- Job: guide a charging dock's tongue under two spring contacts in a robot mower's nose, and shield them from below.
- Datum: underside of the tub's floor, on the line through two bosses for 4.2 mm screws at x ±20. The floor ends 33 mm ahead of that line.
- Tongue: 65 × 12 mm, its middle 16 mm below the floor, its tip stopping 27.5 mm ahead of the datum. It may arrive a little low.
- Contacts: 12 mm wide at x ±15, from 10.5 to 62.5 mm ahead, hanging 15.4 mm below the floor. The tongue lifts them.
- Bumper: its throat, 72 × 20 mm, ends 71.5 mm ahead and can move 5 mm back. Pushed in, a ledge at floor level comes to 60 mm ahead.
- A hard collision of 0.6 J may drive the bumper against the mouth.
- Wet grass, frost and sun from the front. 20,000 a year.

The tongue needs a floor and two side walls, and the contacts need free air above it. That makes a tray, open above and ahead, which closes against the tub's floor at the rear and stands out about 32 mm ahead of it. I mould it in PA6-GF30, which is stiff and takes a knock, with 2.5 mm walls.

The tray's floor lies 24.5 mm below the tub, 2.5 mm under the tongue, and dips by 1.2 mm at the lip so that a low tongue rides up. The sides narrow toward the back and bring it to within about 2 mm of the middle. The mouth's upper edge slopes back, because the bumper's ledge comes there when it is pushed in.

A 3 mm tab behind the tray takes both screws. A blow on the mouth would bend the tab where it joins the rear wall, so four gussets tie the two together, one on each side of each screw. Everything draws straight down out of one simple mould.

CAD program (FreeCAD, mm):

```python
"""Contact holder.

The origin lies on the lawn under the middle of the mower's rear axle, with z up and the nose toward -y; the brief's datum is at y = -326.5, z = 100.
"""

import math
import FreeCAD as App
import Part
from FreeCAD import Vector

WALL = 3
DRAFT = 1
CLEAR = 4.8
SIDES = (1, -1)
SLOT_HALF, SLOT_LOW, SLOT_HIGH, SLOT_BACK_Y = 37, 75.5, 96, -398
BUMP_TRAVEL = 5
NOSE_FLOOR_Z = 100
DOCK = [(x, SLOT_BACK_Y + BUMP_TRAVEL + y) for x, y in ((41.5, 2), (39.5, 32), (32, 59))]  # its mouth is wider than the slot
DOCK_FRONT_Y, DOCK_BACK_Y, DOCK_WALL = DOCK[0][1], DOCK[-1][1], 2.5
DOCK_SCREWS = [(s * 20, DOCK_BACK_Y + 7.5) for s in SIDES]
DOCK_TAB_Y, DOCK_GUSSETS, DOCK_GUSSET = DOCK_BACK_Y + 32, [x + s * 6 for x, _ in DOCK_SCREWS for s in SIDES], 1.4


def slope(angle):
    return math.tan(math.radians(angle))


def both(half):
    """A whole outline from its left half."""
    return [*half, *((-x, y) for x, y in reversed(half) if x)]


def figure(corners, z=0, r=0):
    """A flat outline at height z, its corners rounded by r."""
    points = [Vector(x, y, z) for x, y in corners]
    if not r:
        return Part.makePolygon([*points, points[0]])
    arcs = []
    for a, b, c in zip([points[-1], *points], points, [*points[1:], points[0]]):
        u, v = (a - b).normalize(), (c - b).normalize()
        half = u.getAngle(v) / 2
        inward = (u + v).normalize()
        middle = b + inward * (r / math.sin(half) - r)
        length = r / math.tan(half)
        arcs.append((b + u * length, middle, b + v * length))
    edges = []
    for arc, following in zip(arcs, [*arcs[1:], arcs[0]]):
        edges.append(Part.Arc(*arc).toShape())
        edges.append(Part.LineSegment(arc[2], following[0]).toShape())
    return Part.Wire(edges)


def grown(corners, by):
    """A counter-clockwise polygon with each side moved outward."""
    out = []
    for a, b, c in zip([corners[-1], *corners], corners, [*corners[1:], corners[0]]):
        n, m = (Vector(q[1] - p[1], p[0] - q[0], 0).normalize() for p, q in ((a, b), (b, c)))
        shift = (n + m) * (by / (1 + n.dot(m)))
        out.append((b[0] + shift.x, b[1] + shift.y))
    return out


def drafted(corners, z0, z1, r=0, draft=DRAFT):
    """A prism that has the outline at z0 and narrows toward z1; a negative draft widens it."""
    less = abs(z1 - z0) * slope(draft)
    ends = [figure(corners, z0, r), figure(grown(corners, -less), z1, r and max(r - less, 0.3))]
    return Part.makeLoft(ends, True, True)


def block(x0, x1, y0, y1, z0, z1, r=0, draft=DRAFT):
    return drafted([(x0, y0), (x1, y0), (x1, y1), (x0, y1)], z0, z1, r, draft)


def rod(d, z0, z1, at=(0, 0)):
    return Part.makeCylinder(d / 2, z1 - z0, Vector(*at, z0))


def across(corners, x0=-260, x1=260):
    """A side profile of (y, z) corners, drawn through the mower's width."""
    points = [Vector(x0, y, z) for y, z in corners]
    return Part.Face(Part.makePolygon([*points, points[0]])).extrude(Vector(x1 - x0, 0, 0))


def dock_box(t=0):
    """The contact holder, solid; it is open above and ahead."""
    plan = both([(DOCK[0][0], DOCK_FRONT_Y - 20), *DOCK[1:]])
    return drafted(grown(plan, -t), NOSE_FLOOR_Z, SLOT_LOW - DOCK_WALL + t, 5 - t)


def dock_front():
    """All that lies ahead of the contact holder's mouth, which gives way to the bumper's ledge."""
    return across([(DOCK_FRONT_Y, 60), (DOCK_FRONT_Y, SLOT_LOW - DOCK_WALL), (DOCK_FRONT_Y + 1.5, SLOT_HIGH - 1), (DOCK_FRONT_Y + 12, NOSE_FLOOR_Z + 5), (-450, NOSE_FLOOR_Z + 5), (-450, 60)])


def make_contact_holder():
    ramp = across([(DOCK_FRONT_Y, SLOT_LOW - 1.2), (DOCK_FRONT_Y + 6, SLOT_LOW), (DOCK_FRONT_Y, SLOT_LOW)], -SLOT_HALF, SLOT_HALF)  # it leads the tongue onto the floor
    half, y, z = max(DOCK_GUSSETS) + 1.5, DOCK_BACK_Y - 1.5, NOSE_FLOOR_Z - 1
    side = across([(y, z), (y, SLOT_LOW), (DOCK_TAB_Y - 1, NOSE_FLOOR_Z - WALL), (DOCK_TAB_Y - 1, z)])
    tab = block(-half, half, y, DOCK_TAB_Y, NOSE_FLOOR_Z, NOSE_FLOOR_Z - WALL, 0.8)
    gussets = [block(x - DOCK_GUSSET / 2, x + DOCK_GUSSET / 2, y, DOCK_TAB_Y, SLOT_LOW, z, 0, -0.5).common(side) for x in DOCK_GUSSETS]  # the bumper stops against the holder in a hard collision
    part = dock_box().multiFuse([tab, *gussets])
    part = part.cut([dock_box(DOCK_WALL), dock_front(), ramp, *(rod(CLEAR, NOSE_FLOOR_Z - WALL, NOSE_FLOOR_Z, at) for at in DOCK_SCREWS)])
    return part.removeSplitter()


result = make_contact_holder()
Part.show(result)
```
